The front door of a wafer grinder is a clear pane that drops through a slot in front of the splash tub. A rubber wiper strips water and slurry off the pane. This part carries the wiper, catches the water and leads it back into the tub.

Datum: the tub's front face and the lower edge of its loading gap, which is 404 mm wide and central.
- Pane: its rear face is 47 mm in front of the tub.
- Wiper: 724 mm long, grips 7 mm of an upright edge 1.5 mm thick. The edge's front must stand 6.5 mm from the pane.
- Guides on both sides leave 730 mm. Separate end plates shut the ends.
- The raised door's carrier comes up to 12 mm below the datum edge, and back to 5.5 mm from the tub.
- Everything must wash out with a hose.
- 40 a year.

The part is a gutter between pane and tub, and its fall decides the section.

It is one folded strip of 1.52 mm 304 stainless, 724 mm long, laser-cut, bent, welded to the tub and passivated. That leaves 3 mm at each end for the end plates and some play.

The gutter's floor starts level with the edge of the loading gap and rises 4 mm over 39 mm toward the pane, about 6°. Water therefore runs away from the door's slot and leaves through the gap, but for a little that stays where the bend is rounded against the tub.

The front lip holds the wiper, 6.5 mm from the pane. Its top is 15 mm above the gap's edge, so water spills into the tub long before it could run over the lip. The lip stands 11 mm above the floor beside it, enough for the wiper's 7 mm grip.

At the back a 14 mm flange lies flat on the tub for the weld. It is only as thick as the sheet, so the raised carrier passes it with 4 mm to spare.

The model, in OpenSCAD:

```openscad
// Door apron. A gutter over the door's slot in the deck: it takes what the wiper strips off the pane, and falls to the tub's loading gap

$fn = 96;

SHEET = 1.9;
STAINLESS = 1.52;
BEND_R = 2;
BRACKET_R = 4;
OPENING_W = 730;
SPINDLE_Y = 500;
SEGMENT_R = 121.5;
CHUCK_Y = SPINDLE_Y - SEGMENT_R;
TUB_L = 550;
APRON_W = OPENING_W - 6;
APRON_FALL = 4;
APRON_LIP = 15;
APRON_Y = 63;
TUB_FRONT = CHUCK_Y - TUB_L / 2;

function bend_radius(t) = t > SHEET ? BRACKET_R : BEND_R;

function unit(v) = v / norm(v);

// The arc of radius r that rounds the corner b between a and c.
function fillet(a, b, c, r) =
    let (
        u = unit(a - b),
        v = unit(c - b),
        half = acos(u * v) / 2,
        centre = b + unit(u + v) * r / sin(half),
        from = b + u * r / tan(half) - centre,
        start = atan2(from.y, from.x),
        sweep = sign(cross(b - a, c - b)) * (180 - 2 * half),
        steps = ceil($fn * abs(sweep) / 360)
    )
    [for (i = [0:steps]) centre + r * [cos(start + sweep * i / steps), sin(start + sweep * i / steps)]];

// One face of the sheet, with radius left_r where the path turns left and right_r where it turns right.
function rounded(path, left_r, right_r) =
    let (last = len(path) - 1)
    [
        path[0],
        for (k = [1:last - 1])
            let (turn = cross(path[k] - path[k - 1], path[k + 1] - path[k]))
            each fillet(path[k - 1], path[k], path[k + 1], turn > 0 ? left_r : right_r),
        path[last]
    ];

// The section of a folded sheet. path runs along one face, and the metal lies to its left.
module folded(path, t = SHEET) {
    last = len(path) - 1;
    r = bend_radius(t);
    left = [for (k = [0:last - 1]) let (way = unit(path[k + 1] - path[k])) [-way.y, way.x]];
    other = [
        path[0] + left[0] * t,
        for (k = [1:last - 1])
            path[k] + (left[k - 1] + left[k]) * t / (1 + left[k - 1] * left[k]),
        path[last] + left[last - 1] * t
    ];
    near = rounded(path, r + t, r);
    far = rounded(other, r, r + t);
    polygon(concat(near, [for (i = [len(far) - 1:-1:0]) far[i]]));
}

reach = APRON_Y + STAINLESS - TUB_FRONT;

rotate([90, 0, 90])
    linear_extrude(height = APRON_W, center = true)
        folded([[0, -14], [0, 0], [reach, APRON_FALL], [reach, APRON_LIP]], STAINLESS);
```
